The battery of a greenhouse vehicle is lifted out through the roof of its body. Design the lid for that opening.

The opening is 652 × 316 mm, and its centre is the datum. Around it, eighteen M4 threaded posts stand on a rectangle of 676 × 340 mm, with six equal spaces along each long side and three along each short one. Their tops are 4 mm above the roof. A 6 mm foam ring, 24 mm wide and centred on the posts, lies between roof and lid and must stay squeezed by at least a fifth all round.

A puck antenna, 70 mm across, stands at the lid's centre on a threaded barrel of 22 mm, with a ring nut below. Water drips on the lid. 50 a year.

The lid has to press the foam evenly between screws, and one person should be able to lift it off. A flat 2 mm plate of 5052, 700 × 364 mm, covers the foam's full width and weighs about 1.4 kg.

The screws are about 113 mm apart. I expect the plate to bow by up to 0.5 mm between them, which still leaves the foam squeezed by a quarter; that is to be tested. The posts carry the screws' pull, so tightening can't crush the foam.

Eighteen 4.5 mm holes give the M4 screws some play. A 22.3 mm hole in the middle takes the antenna's barrel. The corners are rounded to 10 mm, for the hands that lift it. The plate is laser-cut and painted, with no bends.

CAD program (CadQuery, mm):

```python
"""Battery lid."""

import math
import cadquery as cq

COVER_T = 2
CLEAR = {3: 3.4, 4: 4.5, 5: 5.5, 6: 6.6, 8: 9, 10: 11}  # clearance holes
RIM = 24
RIM_PITCH = 125
RIM_CORNER = 10
CONTROL_HOLE = 22.3
BATTERY_LID = (700, 364)


def rim_screws(width, length):
    """Places all round a cover, in the middle of its gasket."""
    spans = (width - RIM, length - RIM)
    gaps = [math.ceil(span / RIM_PITCH) for span in spans]
    return [
        (spans[0] * (i / gaps[0] - 0.5), spans[1] * (j / gaps[1] - 0.5))
        for i in range(gaps[0] + 1)
        for j in range(gaps[1] + 1)
        if i in (0, gaps[0]) or j in (0, gaps[1])
    ]


def make_plate(width, length, thickness, corner, holes=()):
    """Flat plate with rounded corners; holes: (diameter, places)."""
    plate = (
        cq.Workplane("XY")
        .box(width, length, thickness, centered=(True, True, False))
        .edges("|Z")
        .fillet(corner)
    )
    for diameter, places in holes:
        plate = plate.faces(">Z").workplane().pushPoints(places).hole(diameter)
    return plate


result = make_plate(*BATTERY_LID, COVER_T, RIM_CORNER, [(CLEAR[4], rim_screws(*BATTERY_LID)), (CONTROL_HOLE, [(0, 0)])])
```
